- Foot plate of a wafer robot's column. Datum: turning axis, top face; x right, y rear.
- Deck: M8 threads on a 233 mm square. Covers above: 250 mm across, corners cut off by 36 mm, which leaves the deck bolts in reach.
- Threaded feet above: upright M6, x ±24 and ±68, y 115.5, 5 mm dowels x ±42; posts M5 (±118.5, −21 and −1); lift-screw foot M5 (−68, 16), (−68, 60), (−114, 60.5).
- Standing on it: lift motor, M4 (−113.7, −59.2), (−40.2, −93.1), (−50.1, −49.3); buffers, M6 (±20, 73.5); utility box, M4 (±30, −115); cable guard, M4 (−15, −84 and −93); earth, M4 (−27, −92).
- Lift screw at (−97, 32) ends 1 mm below datum, motor pulley's cap at (−77, −76) 1.5 mm above; a 3.8 mm belt passes under both.
- Plug bracket x −24 to 38, y −51 to −49, its plugs and their wires within y −74 to −26; cables x −6 to 16, y −92 to −6; dip 5 mm below datum.
- Robot 50 kg at most. 300 a year.

Everything in the column stands on this plate, so I mill it from one piece of 6061. A solid 250 × 250 × 15 mm plate weighs 2.5 kg; in steel it would take 7.4 of the 50 kg.

The underside is cut back 1 mm except for four 38 mm corner pads. The plate then bears under the deck bolts and can't rock on its middle.

Upright, posts and screw foot are screwed from below, with sunk heads. Behind the 1 mm relief and a 6.5 mm counterbore, 7.5 mm of metal remains under each M6 head. Two pressed dowels place the upright.

The wells on top are 6 mm deep. They leave 5 mm under the lift screw and 7.5 mm under the motor's pulley cap, so the belt passes lying flat. The plug bracket, dipping 5 mm, keeps 1 mm of air.

Each corner also has a jacking hole and a locating hole.

CAD program (CadQuery, mm):

```python
"""Base. z = 0 is the underside of the pads; the brief's datum, the top face, is z = 15."""

import math
import cadquery as cq

PIN_GRIP = 0.02
DOWEL_D, DOWEL_SUNK = 5, 9  # ISO 2338
SHEET = 1.5
PITCH = {2: 0.4, 2.5: 0.45, 3: 0.5, 4: 0.7, 5: 0.8, 6: 1, 8: 1.25}
CLEAR = {2: 2.4, 2.5: 2.9, 3: 3.4, 4: 4.5, 5: 5.5, 6: 6.6, 8: 9}
HEAD_BORE = {3: 6.2, 4: 7.6, 5: 9.5, 6: 11}


def polar(radius, angles, about=(0, 0)):
    return [(about[0] + radius * math.cos(math.radians(a)), about[1] + radius * math.sin(math.radians(a))) for a in angles]


def grid(xs, ys):
    return [(x, y) for x in xs for y in ys]


def both(*sizes):
    return [side * size for size in sizes for side in (-1, 1)]


def quarters(x, y):
    return [(x, y), (-y, x), (-x, -y), (y, -x)]


WIDTH = 250
HALF = WIDTH / 2
INSIDE = HALF - SHEET
BASE_T, BASE_CHAMFER, BASE_RELIEF, BASE_PAD = 15, 4, 1, 38
ANCHORS, JACKS, LOCATORS = quarters(116.5, 116.5), quarters(118.5, 103), quarters(103, 118.5)
UPRIGHT_T = 16
UPRIGHT_Y = INSIDE - UPRIGHT_T
UPRIGHT_SCREWS = grid(both(24, 68), [INSIDE - UPRIGHT_T / 2])
BASE_DOWELS = grid(both(42), [INSIDE - UPRIGHT_T / 2])
POST_Y = -11
POST_FOOT_T = 10
POST_FOOT_X = INSIDE - POST_FOOT_T / 2
POST_FOOT_Y = [POST_Y + y for y in both(10)]
BOX_FOOT_SCREWS = grid(both(30), [-HALF + 10])
BLOCK_H = 28
SCREW_AT = (-97, 32)
FOOT_SCREWS = [(29, -16), (29, 28), (-17, 28.5)]
LIFT_CENTRES = 110
LIFT_BELT_ANGLE = -79.5
LIFT_MOTOR_ANGLE = -135
LIFT_MOTOR_AT = polar(LIFT_CENTRES, [LIFT_BELT_ANGLE], SCREW_AT)[0]
LIFT_SLOTS = [(14, -38), (-14, 38), (-38, 0)]  # the lift motor's threads, from its axis and before its turn
BELT_WELL_D, BELT_WELL = 40, 6
CABLE_WELL, PLUG_WELL = ((-6, 16), (-92, -6), 8), ((-28, 41), (-74, -26), 8)
BUFFER_M = 6
BUFFER_STUD = 6
BUFFER_X = 20
BACK_T = 12
BACK_Y = UPRIGHT_Y - BLOCK_H - BACK_T
LOWER_BUFFERS = grid(both(BUFFER_X), [BACK_Y + BACK_T / 2])
GUARD_X = -6
GUARD_Y = (-122, -79)
GUARD_SCREWS = grid([-9], [GUARD_Y[1] - 5, GUARD_Y[1] - 14])
FRAME_EARTH = (-27, -92)


def at(origin, points, angle=0):
    """Points of a frame that stands at origin, turned by angle."""
    c, s = math.cos(math.radians(angle)), math.sin(math.radians(angle))
    return [(origin[0] + c * x - s * y, origin[1] + s * x + c * y) for x, y in points]


def drill(points, d, depth):
    return cq.Workplane("XY", origin=(0, 0, BASE_T)).pushPoints(points).circle(d / 2).extrude(-depth)


def bore(points, profile):
    """Round pockets in the top face; profile is their half section, in radius and height."""
    pocket = cq.Workplane("XZ").polyline(profile).close().revolve(360, (0, 0, 0), (0, 1, 0)).val()
    return (
        cq.Workplane("XY", origin=(0, 0, BASE_T))
        .pushPoints(points)
        .eachpoint(lambda place: pocket.moved(place), useLocalCoordinates=True)
    )


def tap(points, m, depth):
    """A blind thread, its core drilled two pitches further."""
    core = m - PITCH[m]
    end = depth + 2 * PITCH[m]
    return bore(
        points,
        [(0, 0), (m / 2, 0), (m / 2, -depth), (core / 2, -depth), (core / 2, -end), (0, -end - 0.3 * core)],
    )


def counterbore(points, m, sink):
    """Screw holes with their heads sunk in the underside."""
    return (
        cq.Workplane("XY", origin=(0, 0, BASE_RELIEF))
        .pushPoints(points)
        .circle(CLEAR[m] / 2)
        .extrude(BASE_T)
        .pushPoints(points)
        .circle(HEAD_BORE[m] / 2)
        .extrude(sink)
    )


def dowel_seat(points, d=DOWEL_D, sunk=DOWEL_SUNK):
    """Reamed for the pressed end of a dowel."""
    hole = d - PIN_GRIP
    end = sunk + 1
    return bore(points, [(0, 0), (hole / 2, 0), (hole / 2, -end), (0, -end - 0.3 * hole)])


def well(xs, ys, radius):
    return (
        cq.Workplane("XY", origin=(sum(xs) / 2, sum(ys) / 2, BASE_T - BELT_WELL))
        .box(xs[1] - xs[0], ys[1] - ys[0], BELT_WELL, centered=(True, True, False))
        .edges("|Z")
        .fillet(radius)
    )


base = (
    cq.Workplane("XY")
    .box(WIDTH, WIDTH, BASE_T, centered=(True, True, False))
    .edges("|Z")
    .chamfer(BASE_CHAMFER)
)
relief = (
    cq.Workplane("XY")
    .rect(WIDTH - 2 * BASE_PAD, WIDTH)
    .extrude(BASE_RELIEF)
    .union(cq.Workplane("XY").rect(WIDTH, WIDTH - 2 * BASE_PAD).extrude(BASE_RELIEF))
)
base = (
    base.cut(relief)
    .cut(drill(ANCHORS, CLEAR[8], BASE_T))
    .cut(drill(JACKS, 6, BASE_T))
    .cut(drill(LOCATORS, 5, BASE_T))
    .cut(counterbore(UPRIGHT_SCREWS, 6, 6.5))
    .cut(counterbore(grid(both(POST_FOOT_X), POST_FOOT_Y), 5, 6))
    .cut(counterbore(at(SCREW_AT, FOOT_SCREWS), 5, 6))
    .cut(dowel_seat(BASE_DOWELS))
    .cut(drill([SCREW_AT, LIFT_MOTOR_AT], BELT_WELL_D, BELT_WELL))  # let the lift belt pass under its pulleys
    .cut(well(*CABLE_WELL).union(well(*PLUG_WELL)))  # room for the turret's cables and plugs, which hang under the carriage
    .cut(tap(at(LIFT_MOTOR_AT, LIFT_SLOTS, LIFT_MOTOR_ANGLE) + BOX_FOOT_SCREWS, 4, 9))
    .cut(tap(LOWER_BUFFERS, BUFFER_M, BUFFER_STUD + 1))
    .cut(tap(at((GUARD_X, 0), GUARD_SCREWS) + [FRAME_EARTH], 4, 9))
)

result = base
```
